In an inverter-fed motor, this part keeps a coil's copper away from the steel slot it lies in. Radii are from the stator axis.

- Slot: 60 mm long and 6.5 mm wide at radius 37.5, each flank opening by 10°, with a round end of 5.1 mm radius reaching radius 53.5.
- The slot's inner corners are rounded 0.3 mm. A separate wedge closes the mouth and needs at least 3 mm of lap inside the liner.
- Copper must stay insulated for at least 2.5 mm beyond both ends of the steel.
- Use no more than 0.3 mm of slot width on each side.
- 560 V link with steep pulses; coils up to 150 °C; soaked in varnish.
- 54,000 a year.

Every tenth of a millimetre here is lost to copper, so the lining is film. I use a class F polyester laminate 0.25 mm thick. Steep pulses reflect at the motor's terminals and can reach about twice the link's voltage, so the laminate may see 2 x 560 / 0.25 = 4.5 kV/mm. That is still far below the tens of kV/mm at which it breaks down. It leaves 6.0 mm of the slot's narrow end free.

The liner follows both flanks and the round end in one piece, so there is no seam behind the coil. It is 66 mm long, 3 mm past the steel at each end. Its edges stop at radius 37.8, just outside the slot's rounded corners, so they lie on straight flank, where the wedge can lap them.

The blank is a plain rectangle, cut on a steel-rule die and folded hot round a form. Varnish fixes it in the slot.

The model, in build123d:

```python
"""Slot liner."""

import math
from build123d import *

SHEET_T, SHEETS = 0.5, 120
STACK = SHEET_T * SHEETS
SLOTS = 18
TOOTH_W = 6.6
SLOT_TOP = 37.5
SLOT_BOTTOM = 53.5
LINER_T = 0.25
CUFF = 3
LINER_EDGE = SLOT_TOP + 0.3
SLOT_ANGLE = 360 / SLOTS


def tan(degrees):
    return math.tan(math.radians(degrees))


def polar(radius, degrees):
    return radius * math.cos(math.radians(degrees)), radius * math.sin(math.radians(degrees))


def slot_half_width(radius, inset=0.0):
    """The teeth have parallel flanks, so a slot widens outward."""
    return radius * tan(SLOT_ANGLE / 2) - (TOOTH_W / 2 + inset) / math.cos(math.radians(SLOT_ANGLE / 2))


def pear(start, half_width, centre, radius, flare=0.0):
    """A section along x with a square start, straight flanks and a round end."""
    u, v = polar(radius, 90 + flare)
    with BuildSketch() as shape:
        with BuildLine():
            Polyline((centre + u, v), (start, half_width), (start, -half_width), (centre + u, -v))
            ThreePointArc((centre + u, -v), (centre + radius, 0), (centre + u, v))
        make_face()
    return shape.sketch


SLOT_CENTRE = (SLOT_BOTTOM + TOOTH_W / 2) / (1 + math.sin(math.radians(SLOT_ANGLE / 2)))


def slot_lining(inset, start, narrow=0.0):
    """The slot from a radius outward, less a lining; narrow draws its start in."""
    return pear(start, slot_half_width(start, inset + narrow), SLOT_CENTRE, SLOT_BOTTOM - SLOT_CENTRE - inset, SLOT_ANGLE / 2)


with BuildPart() as liner:
    extrude(slot_lining(0, LINER_EDGE), amount=STACK / 2 + CUFF, both=True)
    extrude(slot_lining(LINER_T, SLOT_TOP), amount=STACK, both=True, mode=Mode.SUBTRACT)

result = liner.part
```
